This plate protects the encoder on top of a robot's upright waist motor from knocks and from people leaning on it.

Interfaces:
1. Four posts, 14 mm across, with M6 threads in their tops, stand 51.3 mm from the motor's axis in both directions.
2. The encoder's cover ends 2 mm below the post tops and must never be touched.
3. The motor below is 130 mm square.

Loads: 500 N from a hand or elbow at the middle. Nothing may catch sleeves or hanging cables on top. It comes off whenever the motor is changed, with ordinary keys. Dust and weld spatter fall on it. Yearly need: 300.

Only 2 mm separates this plate from the encoder, so stiffness decides the thickness. Taken as a 130 mm wide beam over the 145 mm diagonal between posts, 6 mm of steel sags less than 0.1 mm under 500 N, at 23 MPa.

It is laser-cut from S235 and painted; a flat plate needs no bends. It is 130 mm square, so it covers the motor's body. The corners have a radius of 14 mm, nearly concentric with the screws, and leave nothing sharp over the posts.

The four 6.6 mm holes are countersunk to 13.6 mm, so the screw heads lie flush and catch nothing. The sink takes 3.5 mm of the thickness and leaves 2.5 mm of straight hole under it. From the rim of each sink to the plate's side there is 6.9 mm.

The part in build123d (millimetres):

```python
"""Guard plate. Z runs up the motor's axis from the underside of the robot's base, so the post tops are at z = 540."""

import math
from typing import NamedTuple
from build123d import *

class Holes(NamedTuple):
    """Like holes that start in a plane and run against its normal."""
    plane: Plane
    points: list
    d: float
    depth: float
    kind: str = "through"  # through, blind, tap, tap through or ream
    head: tuple = ()  # counterbore or spot face: diameter, depth below the plane
    sink: float = 0  # diameter of a 90 degree countersink
    drill: float = 0  # length of a tap drill that breaks out behind its thread
    fine: float = 0  # pitch, if not coarse

    @property
    def pitch(self):
        return self.fine or PITCH[self.d]

    @property
    def core(self):
        return round(self.d - self.pitch + 0.001, 1)

    @property
    def drilled(self):
        return self.drill or self.depth + (3 * self.pitch if self.kind == "tap" else 0)

    def places(self, lift=0):
        """Where the screws' heads bear."""
        drop = self.head[1] if self.head else 0
        return [self.plane.location * Pos(x, y, lift - drop) for x, y in self.points]


class Motor(NamedTuple):
    frame: float
    notch: float  # corner relief for the flange screws
    flange: float
    length: float
    cap: float  # encoder cover, square
    cap_length: float
    pilot: float
    pilot_length: float
    circle: float
    screw: int
    shaft: float
    shaft_length: float
    key: float  # width of the key; 0: a plain shaft, for a clamp hub
    end_screw: int
    power_at: float  # power socket, behind the flange face
    ribs: int


def ring(circle, count, start=0):
    return [(circle / 2 * cos(start + 360 * k / count), circle / 2 * sin(start + 360 * k / count)) for k in range(count)]


def facing(origin, normal, x_dir=(1, 0, 0)):
    return Plane(origin=origin, x_dir=x_dir, z_dir=normal)


def sin(a):
    return math.sin(math.radians(a))


def cos(a):
    return math.cos(math.radians(a))


def tan(a):
    return math.tan(math.radians(a))


PITCH = {3: 0.5, 4: 0.7, 5: 0.8, 6: 1, 8: 1.25, 10: 1.5, 12: 1.75}
CLEAR = {3: 3.4, 4: 4.5, 5: 5.5, 6: 6.6, 8: 9, 10: 11}
SINK = {3: 6.8, 4: 9.2, 6: 13.6}  # for ISO 10642
STOCK = 2.5  # machining stock on castings
UP = (0, 0, 1)
MOTOR_130 = Motor(130, 22, 12, 208, 56, 36, 110, 5, 145, 8, 22, 57, 6, 6, 155, 17)
GUARD = 130
GUARD_T = 6
GUARD_R = 14
GUARD_UP = 540
GUARD_HOLES = Holes(facing((0, 0, GUARD_UP + GUARD_T), UP), ring(MOTOR_130.circle, 4, 45), CLEAR[6], GUARD_T, sink=SINK[6])
SUB = Mode.SUBTRACT


def segments(points):
    """The sides of a closed outline as (start, end, radius): 0 for a line, positive for a left turn.
    A point is (x, y), (x, y, corner radius) or (x, y, -chamfer)."""
    nodes = []
    for k, point in enumerate(points):
        here, size = Vector(point[:2]), point[2] if len(point) > 2 else 0
        back, on = ((Vector(p[:2]) - here).normalized() for p in (points[k - 1], points[(k + 1) % len(points)]))
        run = size / tan(back.get_angle(on) / 2) if size > 0 else -size
        nodes.append((here + back * run, here + on * run, math.copysign(max(size, 0), on.cross(back).Z)))
    sides = [side for node, after in zip(nodes, nodes[1:] + nodes[:1]) for side in (node, (node[1], after[0], 0))]
    return [((a.X, a.Y), (b.X, b.Y), r) for a, b, r in sides if (a - b).length > 1e-6]


def outline(points, plane=Plane.XY):
    with BuildSketch(plane) as sketch:
        with BuildLine():
            for start, end, r in segments(points):
                RadiusArc(start, end, -r) if r else Line(start, end)
        make_face()
    return sketch.sketch


def oblong(x0, x1, y0, y1, r=0):
    return [(x0, y0, r), (x1, y0, r), (x1, y1, r), (x0, y1, r)]


def centred(half_x, half_y, r=0):
    return oblong(-half_x, half_x, -half_y, half_y, r)


def square(side, r=0):
    return centred(side / 2, side / 2, r)


def prism(points, plane, low, high, mode=Mode.ADD, taper=0):
    return extrude(outline(points, plane.offset(low)), high - low, dir=plane.z_dir, taper=taper, mode=mode)


def turn(profile, plane=Plane.XY, mode=Mode.ADD):
    """Revolves (radius, height) points about the plane's normal."""
    return revolve(outline(profile, facing(plane.origin, -plane.y_dir, plane.x_dir)), Axis(plane.origin, plane.z_dir), mode=mode)


def hole_profile(holes, above):
    r, drop = holes.d / 2, holes.head[1] if holes.head else 0
    end = holes.depth + (1.5 if holes.kind in ("through", "tap through") else 0)
    if holes.head:
        mouth = [(holes.head[0] / 2, above), (holes.head[0] / 2, -drop), (r, -drop)]
    elif holes.sink:
        mouth = [(holes.sink / 2, above), (holes.sink / 2, 0), (r, r - holes.sink / 2)]
    else:
        mouth = [(r, above)]
    foot = [(holes.core / 2, -end), (holes.core / 2, -holes.drilled), (0, -holes.drilled)] if holes.kind == "tap" else [(0, -end)]
    return [(0, above), *mouth, (r, -end), *foot]


def drill(*patterns, above=STOCK + 1):
    for holes in patterns:
        with BuildPart() as tool:
            turn(hole_profile(holes, above))
        with Locations(*[holes.plane.location * Pos(x, y) for x, y in holes.points]):
            add(tool.part, mode=SUB)


with BuildPart() as part:
    prism(square(GUARD, GUARD_R), Plane.XY, GUARD_UP, GUARD_UP + GUARD_T)
    drill(GUARD_HOLES)

result = part.part
```
